This upright wall in a robot's turret carries the shoulder drive. Measure along the turret from the waist axis, and up from its 4 mm floor. The shoulder's bearing housing, with a 27 mm spigot and four M3 screws on a 33.5 mm circle, sits at (18, 79). Two servos, 40.4 x 20 mm with ear holes on 49.5 x 10, have their outputs at (-12.5, 79), body hanging down, and (18, 48.5), body running forward; each axis is 10.1 mm from its case's near end. Three posts with 7 mm spigots stand at (-33, 79), (28, 29) and (-48, 13). A 24 mm pipe rises 5 mm from the floor at 0, and cables cross above it at height 12. M4 screws come up through the floor at -30, 22 and 50 to hold the wall. A spring pulls 200 N on the last post, 37.5 mm off the wall. The cover leaves 60 mm each way and 123 mm of height. Twenty a year.

Servos, posts and bearing housing all have to agree, so I put them on one plate. It is a laser blank of 10 mm 6061; the housing's bore, the posts' holes and the soles of the feet are then finished in one set-up, in which the M3 holes are drilled too. The feet's threads take a second one, with the plate on edge.

The thickness comes from the feet. They take M4 threads in the plate's edge, from below, and 10 mm leaves 3 mm of metal on each side. It also gives the spigots a long seat.

An arch 26 mm wide and 26 mm high straddles the pipe and lets the cables through. It leaves two feet, with one thread in the rear one and two in the front. The windows for the servos stay 6.75 mm away from the housing's bore.

About the plate's middle the spring's moment is 200 x 42.5 = 8,500 N mm. If the rear foot took all of it, the 36 mm of width left beside the post's hole would see 8,500 / (36 x 10² / 6) = 14 MPa. The outline is 114 mm long and 101 mm high, inside the cover.

CAD program (CadQuery, mm):

```python
"""Inner cheek. Carries both shoulder servos and the three posts; the cables pass under its arch.
x runs forward from the waist axis and y up from the ground, with the floor's top at y = 159. The servos' ears and the posts stand on the face z = CHEEK_T."""

import math
import cadquery as cq

SHOULDER_X, SHOULDER_Z = 18, 238  # ahead of the waist axis, above the ground
CLEAR = {2.5: 2.9, 3: 3.4, 4: 4.5, 5: 5.5}
PITCH = {2.5: 0.45, 3: 0.5, 4: 0.7, 5: 0.8}
SERVO_L = 40.4
SERVO_W = 20
SERVO_AXIS = 10.1
SERVO_HOLES = (49.5, 10)
SERVO_MID = SERVO_AXIS - SERVO_L / 2
MODULE = 1
PINION_TEETH = 22
SHOULDER_TEETH = 39
SPOOL_SPIGOT = 27
SPOOL_PCD = 33.5
FLOOR_Z, FLOOR_T, CHEEK_T = 155, 4, 10
CHEEK_Z = FLOOR_Z + FLOOR_T
INNER_FEET_X = (-30, 22, 50)
FOOT_THREAD = 9
SHOULDER_SERVOS = (180, 270)  # directions from the shoulder axis
BRIDGE_POSTS = [(-33, SHOULDER_Z), (28, 188), (-48, 172)]
POST_SPIGOT = 7


def polar(radius, degrees):
    return radius * math.cos(math.radians(degrees)), radius * math.sin(math.radians(degrees))


def centres(teeth, pinion=PINION_TEETH):
    """From a pinion's axis to its gear's."""
    return (teeth + pinion) * MODULE / 2


def outline(*corners):
    """A plate with the corners (x, y), or (x, y, radius) where they are round."""
    plate = cq.Workplane("XY").polyline([c[:2] for c in corners]).close().extrude(CHEEK_T)
    for x, y, *radius in corners:
        if radius:
            corner = cq.selectors.NearestToPointSelector((x, y, CHEEK_T / 2))
            plate = plate.edges("|Z").edges(corner).fillet(radius[0])
    return plate


def tapped(d, depth):
    """Blind thread along +y, with the tap drill's hole running on below it and ending in the drill's point."""
    drill = d - PITCH[d]
    end = depth + 4 * PITCH[d]
    return (
        cq.Workplane("XY", origin=(0, CHEEK_Z, CHEEK_T / 2))
        .polyline([(0, 0), (d / 2, 0), (d / 2, depth), (drill / 2, depth), (drill / 2, end), (0, end + 0.3 * drill)])
        .close()
        .revolve(360, (0, 0, 0), (0, 1, 0))
    )


def servo_plane(way):
    """On the cheek's top, with the servo's shaft at the origin and its length along x."""
    x, y = polar(centres(SHOULDER_TEETH), way)
    return cq.Plane((SHOULDER_X + x, SHOULDER_Z + y, CHEEK_T), (*polar(1, way - 90), 0), (0, 0, 1))


cheek = outline(
    (-56, CHEEK_Z), (-13, CHEEK_Z), (-13, CHEEK_Z + 26, 10), (13, CHEEK_Z + 26, 10), (13, CHEEK_Z), (58, CHEEK_Z),
    (58, SHOULDER_Z - 12, 6), (32, SHOULDER_Z + 22, 14), (-28, SHOULDER_Z + 22, 8), (-41, SHOULDER_Z + 4, 8),
    (-41, 196, 12), (-56, 180, 8),
)

cheek = (
    cheek.copyWorkplane(cq.Workplane("XY", origin=(0, 0, CHEEK_T)))
    .pushPoints([(SHOULDER_X, SHOULDER_Z)])
    .hole(SPOOL_SPIGOT)
    .pushPoints(BRIDGE_POSTS)
    .hole(POST_SPIGOT)
    .center(SHOULDER_X, SHOULDER_Z)
    .polarArray(SPOOL_PCD / 2, 45, 360, 4)
    .hole(CLEAR[3])
)

for way in SHOULDER_SERVOS:
    servo = cq.Workplane(servo_plane(way)).center(SERVO_MID, 0)
    window = servo.rect(SERVO_L + 0.5, SERVO_W + 0.5).extrude(-CHEEK_T).edges("|Z").fillet(0.5)
    cheek = (
        cheek.cut(window)
        .copyWorkplane(servo)
        .rect(*SERVO_HOLES, forConstruction=True)
        .vertices()
        .hole(3)
    )

for x in INNER_FEET_X:
    cheek = cheek.cut(tapped(4, FOOT_THREAD).translate((x, 0, 0)))

result = cheek
```
